A tracked carrier's wheels turn on axles bolted to its 3 mm mild steel side wall. The wall needs local reinforcement on its inner face.

- Four M12 axle bolts lie in a level row, 0, 190, 380 and 570 mm forward of the rearmost.
- The tensioning idler's axis is 645 mm forward and 132 mm up from that same bolt. It slides from 15 mm back to 10 mm forward along a line rising 30° toward the front.
- The idler's M12 bolt has a 12.6 mm square neck, 4 mm long under its head, which must not turn.
- One wheel may carry 1.5 kN, 65 mm outside the wall.
- The hull floor is 26 mm below the row. A cross wall leaves 12 mm of depth, up to 26 mm above the row.
- The hull's nose rises toward the front at 58.5°. Its inner face passes 23.7 mm from the foremost axle bolt's axis, measured square to the face.
- A round-ended vent slot, 30 mm wide, goes through the wall. Its end centres are 558 mm forward and 116 mm up, and 607 mm forward and 165 mm up, from the rearmost bolt.
- The hull is wet inside.
- 120 a year.

The wheel load puts about 98 Nm into the wall at a single bolt if nothing supports the axle's outer end, so the metal is needed along the whole row. One continuous strip also keeps five bolt positions in a single piece.

It is laser-cut from 4 mm S235, which welds to the wall and is coated with it. Each bolt then clamps 7 mm of steel. The 4 mm also takes the full length of the idler bolt's square neck.

The strip is 40 mm wide, so it clears the floor by 6 mm and the nose by 3.7 mm. Road-wheel holes are 12.5 mm. The front end turns upward and then bends again to lie along the idler's travel. That leaves 13.5 mm of steel on each side of the 13 mm slot. The slot is 38 mm long: 25 mm of travel plus its own width. Its flat sides guide the neck and stop the bolt turning. The strip's bends and ends are rounded.

The upper bend lies 45 mm behind the idler's axis, along its travel. That leaves 3.6 mm of wall beside the vent slot, enough for a fillet weld with a 3 mm leg. With the bend 60 mm behind the axis, the strip would run 0.3 mm over the slot's edge and leave no wall for the weld.

The part in build123d (millimetres):

```python
"""Axle doubler. X runs aft and Y up; the rearmost axle bolt is at (210, 78)."""

from build123d import *

CLEAR = {3: 3.4, 4: 4.5, 5: 5.5, 6: 6.6, 8: 9, 10: 11, 12: 12.5}  # clearance hole of each thread
wheel_z = 78
wheel_pitch = 190
first_wheel_y = 210
road_wheels_at = [(first_wheel_y - k * wheel_pitch, wheel_z) for k in range(4)]
idler_at = (-435, 210)
idler_rise, idler_travel = 30, (-5, 10)  # a jack pushes the idler forward and up; each mm takes up 1.7 mm of track
idler_release = -15  # it goes back this far to slacken the track, so that it can be taken off
idler_way = Vector(-1, 0).rotate(Axis.Z, -idler_rise)
doubler_w, doubler_t, doubler_knee = 40, 4, -45  # the upper bend, along the idler's travel; at -60 the strip would run over a vent slot
neck_slot_w = 13


def rounded(points):
    """A polygon; a third number rounds that corner."""
    with BuildSketch() as sketch:
        with BuildLine():
            Polyline(*[p[:2] for p in points], close=True)
        make_face()
        for x, y, r in (p for p in points if len(p) > 2):
            fillet(sketch.vertices().sort_by_distance((x, y, 0))[0], r)
    return sketch.sketch


def beside(line, gap):
    """The corners of a line that runs gap to the left of this one."""
    spots = [Vector(*p) for p in line]
    normals = [Vector(a.Y - b.Y, b.X - a.X).normalized() for a, b in zip(spots, spots[1:])]
    mitres = [(a + b) / (1 + a.dot(b)) for a, b in zip([normals[0], *normals], [*normals, normals[-1]])]
    return [tuple(p + m * gap)[:2] for p, m in zip(spots, mitres)]


def stroke(line, w):
    """A round-ended band along a line."""
    with BuildSketch() as sketch:
        add(rounded([*beside(line, -w / 2), *beside(line, w / 2)[::-1]]))
        with Locations(line[0], line[-1]):
            Circle(w / 2)
    return sketch.sketch


def idler_line(way):
    """The place so far along the idler's travel."""
    return tuple(Vector(*idler_at) + idler_way * way)[:2]


def axle_holes(d, idler_slot):
    """A hole for each road wheel's bolt, and the idler's slot."""
    with BuildSketch() as holes:
        with Locations(*road_wheels_at):
            Circle(d / 2)
        add(idler_slot)
    return holes.sketch


def neck_slot():
    """Guides the square neck of the idler's bolt."""
    with BuildSketch() as slot, Locations(idler_line((idler_release + idler_travel[1]) / 2)):
        Rectangle(idler_travel[1] - idler_release + neck_slot_w, neck_slot_w, rotation=-idler_rise)
    return slot.sketch


line = [road_wheels_at[0], road_wheels_at[-1], idler_line(doubler_knee), idler_line(idler_travel[1])]
with BuildPart() as doubler:
    with BuildSketch() as plan:
        add(stroke(line, doubler_w))
        for corner in line[1:3]:
            fillet(plan.vertices().sort_by_distance((*corner, 0))[:2], doubler_w / 2)
        add(axle_holes(CLEAR[12], neck_slot()), mode=Mode.SUBTRACT)
    extrude(amount=doubler_t)

result = doubler.part
```
